The clamps on an outdoor trailer are tightened with a bare steel lever, and this cover makes its end comfortable to the hand.

- The lever is a 9.5 mm round rod with 77 mm of straight length at its free end.
- The last 2 mm of the rod are upset to a 10.5 mm barb.
- The cover is pushed on by hand or with a simple press, without glue, and must stay on when pulled.
- It has to cover the rod's sharp end.
- It meets mud, rain, sun and gloved hands pushing with up to 200 N.
- 3,000 are needed a year.

Without glue, the cover has to hold by its own stretch, so I mould it in TPE. The bore is 9 mm: it stretches about 6% on the rod and 17% over the barb, then closes behind it.

It is 38 mm long, with a bore 35 mm deep, so 3 mm of material covers the rod's end. That takes up less than half of the straight length.

The outside swells from 12 mm at the mouth to 16 mm at the belly and narrows again, which gives the fingers something to hold. The belly is also the parting line: both halves of the mould draw away from the widest place, and a core pin forms the bore. A 4 mm radius rounds the closed end.

The model, in CadQuery:

```python
"""Grip."""

import math

import cadquery as cq

grip_d, grip_l, grip_belly = 16, 38, 20
grip_end = 3
grip_bore = 9
end_r = 6
round_r = 4

# radii of the two arcs that meet upright at the belly
bulge = grip_d / 2 - end_r
low_r = (bulge**2 + grip_belly**2) / (2 * bulge)
high_r = (bulge**2 + (grip_l - grip_belly) ** 2) / (2 * bulge)

# a point halfway up the lower arc
low_mid = (
    grip_d / 2 - low_r + math.sqrt(low_r**2 - (grip_belly / 2) ** 2),
    grip_belly / 2,
)

# the rounded top corner: its centre, and where it meets the upper arc
high_x = grip_d / 2 - high_r
rise = grip_l - round_r - grip_belly
run = math.sqrt((high_r - round_r) ** 2 - rise**2)
round_x = high_x + run
k = high_r / (high_r - round_r)
round_start = (high_x + run * k, grip_belly + rise * k)

result = (
    cq.Workplane("XZ")
    .moveTo(0, 0)
    .lineTo(end_r, 0)
    .threePointArc(low_mid, (grip_d / 2, grip_belly))
    .tangentArcPoint(round_start, relative=False)
    .tangentArcPoint((round_x, grip_l), relative=False)
    .lineTo(0, grip_l)
    .close()
    .revolve(360, (0, 0), (0, 1))
    .cut(cq.Workplane("XY").circle(grip_bore / 2).extrude(grip_l - grip_end))
)
```
